Refrigerant boils in this tube and cools a plate in an incubator's air duct. Datum: cabinet floor and centre line.

- Plate: stainless, 1 mm, x ±170, z 440 to 1120. The tube is joined to its rear face for good heat flow; the chamber wall is 26 mm behind that face.
- Inlet: open end pointing down at x -100, z 180. A reducer with a 6.1 mm spigot enters it, and it passes grommets of 7 mm bore.
- Outlet: pointing down at x -140, 8 mm into an accumulator's 8.1 mm socket, whose mouth is at z 430.
- The axes of both ends lie 4 mm behind the plate's rear face.

The refrigerant is R290, which is flammable, so there may be no joint between the two ends. Allow for 30 bar at standstill. Tube comes in 6 m lengths. Air in the duct is moist, 3 to 70 °C. Needed: 400 a year.

Copper conducts well, takes solder to the plate and brazes to both fittings. The accumulator's socket leads to 8 mm outside; I add a 0.9 mm wall, whose 6.2 mm bore accepts the reducer. At 30 bar the hoop stress is 3 x 4 / 0.9 = 13 MPa.

Eight upright passes lie 40 mm apart. Between their straight lengths no point is then more than 20 mm from a tube axis, and the plate's side edges lie 30 mm outside the last ones. Every bend has a 20 mm radius, half the pitch, so each turn between passes is a plain half circle at 2.5 diameters and one bending tool makes them all.

The inlet rises at x -100, crosses below the coil at z 415 and starts at the far side, x 140. The last pass therefore comes down at x -140, straight into the accumulator. The whole path is 5.9 m, just within one length, so nothing is joined on the way.

CAD program (CadQuery, mm):

```python
"""Evaporator tube. y runs rearward from the cabinet's front face."""

import cadquery as cq

COIL_Y = 473
COIL_D = 8
COIL_PITCH = 40
COIL_PASSES = 8
COIL_X, TAIL_Z = COIL_PITCH * (COIL_PASSES - 1) / 2, 180
COLD_Z = (440, 1120)
COIL_WALL = 0.9
SOCKET = 8
TRAP_Z, TRAP_L = 350, 80  # accumulator
TAILS = [(-COIL_X, COIL_Y), (COIL_PITCH - COIL_X, COIL_Y)]  # outlet and inlet
FEED_Z = COLD_Z[0] - 25

r = COIL_PITCH / 2
low, high = COLD_Z[0] + 15, COLD_Z[1] - 15
inlet_x = TAILS[1][0]

# up from the inlet, across under the coil, and up its first pass
path = (
    cq.Workplane("XZ", origin=(0, COIL_Y, 0))
    .moveTo(inlet_x, TAIL_Z)
    .lineTo(inlet_x, FEED_Z - r)
    .tangentArcPoint((inlet_x + r, FEED_Z), relative=False)
    .lineTo(COIL_X - r, FEED_Z)
    .tangentArcPoint((COIL_X, FEED_Z + r), relative=False)
    .lineTo(COIL_X, high - r)
)

# a half-circle bend and a straight run for each further pass
for k in range(1, COIL_PASSES):
    x = COIL_X - k * COIL_PITCH
    if k % 2:
        end = TRAP_Z + TRAP_L - SOCKET if k == COIL_PASSES - 1 else low + r
        path = path.threePointArc((x + r, high), (x, high - r)).lineTo(x, end)
    else:
        path = path.threePointArc((x + r, low), (x, low + r)).lineTo(x, high - r)

result = (
    cq.Workplane("XY", origin=(*TAILS[1], TAIL_Z))
    .circle(COIL_D / 2)
    .circle(COIL_D / 2 - COIL_WALL)
    .sweep(path.wire())
)
```
